At the end of a robot arm, tools of up to 5 kg bolt to an ISO 9409-1-50-4-M6 face: four M6 on a 50 mm circle, a 31.5 mm pilot and a 6 mm dowel. This part provides that face. The arm ends in a sleeve with a 70 mm bore, 10 mm deep. Measured from its open end, six evenly spaced M3 screws come in radially at 5 mm, and a 3.05 mm slot, 5 mm long and midway between two of them, sets the angle. On the sleeve's floor stand eight screw heads, 3 mm high and 5.5 mm across, on a 44 mm circle. A plug of 6 x 13 mm must pass through the middle. The tool's centre lies about 100 mm out. One is needed per arm, 80 a year.

A 5 kg tool 100 mm out bends the joint with only 4.9 N m, so fit matters more than strength. I turn the flange from 6061 and anodise it.

The rear is a spigot of 69.96 mm, a close slide in the sleeve, and ends 0.3 mm short of its floor. A recess 51 mm wide and 3.5 mm deep clears the eight screw heads. Six M3 threads lie round the spigot, and a hole 3 mm from the shoulder takes a pin for the sleeve's slot, so the face goes on one way only.

The front is 72 mm across and 10 mm thick, with the standard's pilot 6 mm deep. Round the pilot the metal is 16.2 mm thick, which lets the M6 threads run 10 mm deep without breaking through. A 20 mm hole passes the plug.

The part in build123d (millimetres):

```python
"""Tool flange. ISO 9409-1-50-4-M6.

z = 0 is the shoulder, which meets the sleeve's open end, and z runs out to the tool.
The joint's sizes count z the other way, into the sleeve; FLIP turns their places over.
"""

import math
from types import SimpleNamespace as Sizes
from build123d import *

PITCH = {2.5: 0.45, 3: 0.5, 4: 0.7, 5: 0.8, 6: 1.0, 8: 1.25, 10: 1.5, 12: 1.75}
LEAD = 0.5  # lead-in chamfer
PRESS = 0.02  # interference of pins
PLAY = 0.04  # pilots and spigots, on the diameter
BOARD_T = 1.6
KEY_PIN = 3
KEY_PIN_DEPTH = 4.5
KEY_PIN_Z = 3
SLEEVE_WALL = 4
BAND_T = 1


def joint_sizes(**given):
    """One size of joint. z runs from the end of the output sleeve to the cap."""
    j = Sizes(**given)
    j.neck_r = j.r - 2
    j.sleeve_r = j.neck_r - BAND_T
    j.spigot_r = j.sleeve_r - SLEEVE_WALL
    j.throat_r = j.spigot_r - 8
    j.neck = j.r + 2  # axis to the neck's shoulder
    j.front = j.spigot + 4  # the housing starts
    j.h = j.front + j.neck_r + 1  # neck's axis
    j.gear0 = j.spigot + 9
    j.gear1 = j.gear0 + j.gear_l
    j.carrier0 = j.gear1 + 4
    j.seat = j.carrier0 + 4  # the housing's inner flange
    j.stack0 = j.carrier0 + 1.5 + j.winding
    j.stack1 = j.stack0 + j.stack
    j.wall0 = j.stack1 + j.winding + 1.5
    j.wall1 = j.wall0 + 6
    j.brake1 = j.wall1 + j.brake_l
    j.reader1 = j.brake1 + 3 + j.steady[2]
    j.tube1 = j.reader1 + 3.3
    j.board = j.reader1 + j.lift
    j.board1 = j.board + BOARD_T
    j.post1 = j.board1 + POST_L
    return j


POST_L = 6
SMALL = joint_sizes(name="Small", r=42, cap=106, gear_r=35, gear_l=23.5, gear_bc=64, gear_m=3, gear_n=8, ring_r=25, ring_bc=44, ring_n=8, ring_m=3,
                    motor_r=25, gap_r=17.5, rotor_d=26, stack=8, winding=4, spigot=10, m=3, bearing=(17, 26, 5), spring=(21, 25.6, 0.5, 1.5, 2.3, 95),
                    cam_d=16, cam_press=0.025, shaft_bore=13, tube_d=12, tube_bore=10,
                    steady=(12, 18, 4), nose_seal=(16, 22, 3), rear_seal=(17, 23, 3), brake_r=21.5, brake_l=11, brake_bc=37, brake_m=2.5, board_r=29, board_hole=12, post_bc=49, lift=6, cap_h=6)
RADIAL_N = 6  # screws round each sleeve
TOOL_R = 36
TOOL_T = 10
TOOL_BC, TOOL_PILOT, TOOL_DOWEL = 50, 31.5, 6  # ISO 9409-1-50-4-M6
DOWN = (Align.CENTER, Align.CENTER, Align.MAX)
FLIP = Rot(180, 0, 0)
TO_X = Rot(0, 90, 0)


def polar(r, angle):
    return r * math.cos(math.radians(angle)), r * math.sin(math.radians(angle))


def circle_of(d, n, z=0, start=0):
    """n places on a circle of diameter d."""
    return [Pos(*polar(d / 2, start + 360 * k / n), z) for k in range(n)]


def round_about(r, n, z, start=30):
    """n places on a cylinder, each looking outward."""
    return [Rot(0, 0, start + 360 * k / n) * Pos(r, 0, z) * TO_X for k in range(n)]


def half_section(*points):
    """The half section of a round piece through (r, z) corners; a third number chamfers that corner."""
    cut = []
    for before, here, after in zip(points[-1:] + points[:-1], points, points[1:] + points[:1]):
        p = Vector(*here[:2])
        cut += [p + (Vector(*q[:2]) - p).normalized() * here[2] for q in (before, after)] if len(here) > 2 else [p]
    return Face(Wire.make_polygon([(p.X, 0, p.Y) for p in cut]))


def drill(places, d, depth):
    """Holes from each place down its z."""
    with Locations(*[p * Pos(0, 0, 0.2) for p in places]):
        Cylinder(d / 2, depth + 0.2, align=DOWN, mode=Mode.SUBTRACT)


def tap(places, m, depth):
    """Blind threads; the tap drill goes three pitches deeper."""
    drill(places, m, depth)
    drill(places, round(m - PITCH[m], 2), depth + 3 * PITCH[m])


def spigot_holes(j):
    return round_about(j.spigot_r, RADIAL_N, j.spigot / 2)


def key_place(j):
    return Pos(j.spigot_r, 0, KEY_PIN_Z) * TO_X


def key_hole(j, shoulder):
    drill([shoulder * key_place(j)], KEY_PIN - PRESS, KEY_PIN_DEPTH)


j = SMALL
r, end = j.spigot_r - PLAY / 2, 0.3 - j.spigot
with BuildPart() as piece:
    revolve(half_section((j.throat_r - 1.5, end, LEAD), (r, end, LEAD), (r, 0), (TOOL_R, 0), (TOOL_R, TOOL_T, LEAD), (TOOL_PILOT / 2, TOOL_T, LEAD), (TOOL_PILOT / 2, TOOL_T - 6),
                         (10, TOOL_T - 6), (10, end + 3.5), (j.throat_r - 1.5, end + 3.5)), Axis.Z)
    tap(circle_of(TOOL_BC, 4, TOOL_T, 45), 6, 10)
    drill(circle_of(TOOL_BC, 1, TOOL_T), TOOL_DOWEL, 6)
    tap([FLIP * p for p in spigot_holes(j)], j.m, 7)
    key_hole(j, FLIP)

result = piece.part
```
